Design the piece that closes the top and back of a rack power unit's steel chassis. It comes off for service, and it is touchable metal around 230 V, so it needs its own earth connection. It has no working load beyond handling. Indoors, 0 to 40 °C.

Millimetres from the chassis's front lower left corner; x right, y back, z up:
- The chassis is 444 wide. Its top edges lie at z=87 and its rear edges at y=111. The space ends at z=88.9.
- The floor is 1.2 thick and ends at y=111. Inside it, flanges rise to z=2.5 within 14 of each end.
- M3 threads wait at the top (8,49), (222,8), (436,49), and at the rear at x=8 and 436, z=14 and 74.
- The floor has countersunk M3 holes at x=27, 222 and 417, y=104; the screws need threads above them.
- An M4 earth stud with a 4.0 hole goes in the back at x=100, z=66.

Quantity: 4,000 a year.

Top and back in one folded piece leave a single part to remove and a single part to earth. It is galvanised steel, 1.0 mm, punched, folded and powder coated. The chassis does the carrying, so thinner sheet is enough here and saves weight.

The top lies on the chassis at z = 87 and ends at 88, inside the space. It is 441.6 mm wide, set in 1.2 mm from each end of the chassis.

A 14 mm lip turns in over the floor. It is 412 mm wide, so it passes between the end flanges with 2 mm to spare on each side. Three drawn collars in it give the floor screws 2.1 mm of thread. Beside the lip, two ears run down behind the floor's edge and close the corners.

The seven other screw holes are countersunk for 5 mm heads, so nothing stands into the neighbouring rack space. The earth stud presses into bare metal.

The part in FreeCAD (millimetres):

```python
"""Cover."""

import math

import FreeCAD as App
import Part
from FreeCAD import Vector

WIDTH, DEPTH, HEIGHT = 444, 112, 88
T, COVER_T, BEND_R = 1.2, 1, 1  # sheet of chassis and cover, and inner bend radius
FLANGE = 14
SEAM = 1.2
MID = HEIGHT / 2
BACK = DEPTH - COVER_T
LIP_X, LIP_RELIEF = FLANGE + 2, (1.2, 3.8)  # the cover's lip passes between the flanges
COLLAR = {3: 1.1, 4: 1.3}  # height of a tapped collar, by thread
SCREW_HOLE, SCREW_HEAD, EDGE = 3.6, 5, 8  # countersunk M3, and its distance from the outside
STUD_D = 4
SEAL_Y = 49
TOP_SCREWS = [(EDGE, SEAL_Y), (WIDTH / 2, EDGE), (WIDTH - EDGE, SEAL_Y)]
REAR_SCREWS = [(x, MID + dz) for x in (EDGE, WIDTH - EDGE) for dz in (-30, 30)]
FLOOR_SCREWS = [(WIDTH / 2 + dx, DEPTH - EDGE) for dx in (-195, 0, 195)]
COVER_STUD = (100, 66)


def line(y1, z1, y2, z2):
    return Part.LineSegment(Vector(SEAM, y1, z1), Vector(SEAM, y2, z2)).toShape()


def bend(y, z, radius, start, end):
    """Arc about (y, z), between two angles in degrees."""
    points = []
    for angle in (start, (start + end) / 2, end):
        a = math.radians(angle)
        points.append(Vector(SEAM, y + radius * math.cos(a), z + radius * math.sin(a)))
    return Part.Arc(*points).toShape()


def countersunk(point, direction):
    """Cutters of a countersunk screw hole through the cover's sheet."""
    return [
        Part.makeCylinder(SCREW_HOLE / 2, COVER_T, point, direction),
        Part.makeCone(SCREW_HEAD / 2, 0, SCREW_HEAD / 2, point, direction),
    ]


# Section of bent sheet: along the outside, then back along the inside
r = BEND_R + COVER_T
section = Part.Wire([
    line(DEPTH - FLANGE, T, DEPTH - r, T),
    bend(DEPTH - r, T + r, r, -90, 0),
    line(DEPTH, T + r, DEPTH, HEIGHT - r),
    bend(DEPTH - r, HEIGHT - r, r, 0, 90),
    line(DEPTH - r, HEIGHT, SEAM, HEIGHT),
    line(SEAM, HEIGHT, SEAM, HEIGHT - COVER_T),
    line(SEAM, HEIGHT - COVER_T, DEPTH - r, HEIGHT - COVER_T),
    bend(DEPTH - r, HEIGHT - r, BEND_R, 90, 0),
    line(BACK, HEIGHT - r, BACK, T + r),
    bend(DEPTH - r, T + r, BEND_R, 0, -90),
    line(DEPTH - r, T + COVER_T, DEPTH - FLANGE, T + COVER_T),
    line(DEPTH - FLANGE, T + COVER_T, DEPTH - FLANGE, T),
])
cover = Part.Face(section).extrude(Vector(WIDTH - 2 * SEAM, 0, 0))

cover = cover.cut([
    Part.makeBox(LIP_X, FLANGE, LIP_RELIEF[1], Vector(x, DEPTH - FLANGE, 0))
    for x in (0, WIDTH - LIP_X)
])
ear = LIP_X - LIP_RELIEF[0] - SEAM
cover = cover.fuse([  # beside the lip, the back runs down behind the floor
    Part.makeBox(ear, COVER_T, LIP_RELIEF[1], Vector(x, BACK, 0))
    for x in (SEAM, WIDTH - SEAM - ear)
]).removeSplitter()

holes = []
for x, y in TOP_SCREWS:
    holes += countersunk(Vector(x, y, HEIGHT), Vector(0, 0, -1))
for x, z in REAR_SCREWS:
    holes += countersunk(Vector(x, DEPTH, z), Vector(0, -1, 0))

# Collars drawn from the sheet and tapped; they stand on the sheet's face
collars = []
for x, y in FLOOR_SCREWS:
    collars.append(Part.makeCylinder((3 + COVER_T) / 2, COLLAR[3], Vector(x, y, T + COVER_T)))
    holes.append(Part.makeCylinder(3 / 2, COLLAR[3] + COVER_T, Vector(x, y, T)))
cover = cover.fuse(collars)

holes.append(
    Part.makeCylinder(
        STUD_D / 2, COVER_T, Vector(COVER_STUD[0], DEPTH, COVER_STUD[1]), Vector(0, -1, 0)
    )
)
cover = cover.cut(holes).removeSplitter()

result = cover
Part.show(result)
```
